A chest of drawers stands on five of these, so we need 100,000 a year. Each foot holds the underside of the bottom panel 35 mm above a self-adhesive rubber pad, and shows at the front of the chest.

Measure from the foot's vertical axis. The panel has two pilot holes, 2.5 mm wide and 12 mm deep, 10 mm in front of the axis and 10 mm behind it, for 3.5 x 14 mm countersunk screws. At the corners, the end of a side panel begins 15 mm outwards from the axis and must rest on the foot too. The pad is 48 mm square, with 10 mm holes in line with the screws for a screwdriver.

There is room for 28 mm to the front and to the rear, and 30 mm outwards. The worst load is 800 N straight down, and at a corner most of it may arrive on the outer edge. Floors may be damp from mopping.

At 100,000 a year a moulding pays for its tool, and ABS stands damp floors and takes silver paint. The foot is a hollow block 50 mm square, with a 52 mm collar 8 mm high. The collar reaches 26 mm from the axis, so its rim passes 11 mm under a side panel.

The walls are about 2.5 mm thick, for even cooling, with 1 degree of draft. If one outer wall took all 800 N, it would see 800 / (50 x 2.5) = 6.4 MPa, which is little for ABS.

The hollow opens upwards and is hidden by the panel. A 14 mm screw can't reach through a 35 mm foot, so two wells, 9 mm wide at the top, run up from below and stop 3 mm under the panel. The screw heads sit in countersinks there, and 11 mm of each screw enters the board. The wells widen downwards for release from the mould and for the screwdriver.

The part in FreeCAD (millimetres):

```python
"""Foot."""

import math

import FreeCAD as App
import Part
from FreeCAD import Vector

FOOT_W, FOOT_H, FOOT_R = 50, 35, 2.5
COLLAR_W, COLLAR_H = 52, 8
FOOT_WALL, HOLLOW_R, ROOT_R, DRAFT = 2.5, 1.5, 0.8, 1
WELL_D, WELL_WALL, WELL_FLOOR = 9, 2, 3  # screw wells
FOOT_SCREWS = [(0, -10), (0, 10)]

UP, DOWN = Vector(0, 0, 1), Vector(0, 0, -1)
SLOPE = math.tan(math.radians(DRAFT))


def rounded_square(width, radius, z):
    """Outline of a square with rounded corners."""
    c = width / 2 - radius
    centres = [(c, c), (-c, c), (-c, -c), (c, -c)]
    corners = [
        Part.makeCircle(radius, Vector(x, y, z), UP, 90 * i, 90 * (i + 1))
        for i, (x, y) in enumerate(centres)
    ]
    edges = []
    for i, corner in enumerate(corners):
        start = corners[i - 1].Vertexes[-1].Point
        edges += [Part.makeLine(start, corner.Vertexes[0].Point), corner]
    return Part.Wire(edges)


def drafted_block(width, radius, level, depth):
    """Rounded square block, narrowing downwards from the given level."""
    inset = depth * SLOPE
    top = rounded_square(width, radius, -level)
    bottom = rounded_square(width - 2 * inset, radius - inset, -level - depth)
    return Part.makeLoft([top, bottom], True, True)


def drafted_pin(x, y, radius, level, depth):
    """Round pin, widening downwards from the given level."""
    return Part.makeCone(radius, radius + depth * SLOPE, depth, Vector(x, y, -level), DOWN)


# collar, block
foot = drafted_block(COLLAR_W, FOOT_R, 0, COLLAR_H).fuse(
    drafted_block(FOOT_W, FOOT_R, COLLAR_H, FOOT_H - COLLAR_H)
)
underside = min(foot.Faces, key=lambda f: f.CenterOfMass.z)
foot = foot.makeFillet(0.5, underside.Edges)

# hollow from above
for width, depth in ((COLLAR_W, COLLAR_H - FOOT_WALL / 2), (FOOT_W, FOOT_H - FOOT_WALL)):
    foot = foot.cut(drafted_block(width - 2 * FOOT_WALL, HOLLOW_R, 0, depth))

# screw wells, open below
for x, y in FOOT_SCREWS:
    foot = foot.fuse(drafted_pin(x, y, WELL_D / 2 + WELL_WALL, 0, FOOT_H - FOOT_WALL))
for x, y in FOOT_SCREWS:
    foot = foot.cut(drafted_pin(x, y, WELL_D / 2, WELL_FLOOR, FOOT_H))

levels = sorted(
    [f for f in foot.Faces if f.BoundBox.ZLength < 0.01],
    key=lambda f: f.CenterOfMass.z,
)
floor, shoulder, *ledges = levels[1:6]
roots = [
    *floor.Edges,
    *[e for w in shoulder.Wires if not w.isSame(shoulder.OuterWire) for e in w.Edges],
    *[e for f in ledges for e in f.OuterWire.Edges],
]
foot = foot.makeFillet(ROOT_R, roots)

# for wood screws 3.5
for x, y in FOOT_SCREWS:
    well_ceiling = Vector(x, y, -WELL_FLOOR)
    foot = foot.cut(Part.makeCylinder(4 / 2, WELL_FLOOR, well_ceiling))
    foot = foot.cut(Part.makeCone(7 / 2, 4 / 2, (7 - 4) / 2, well_ceiling))

result = foot
Part.show(result)
```
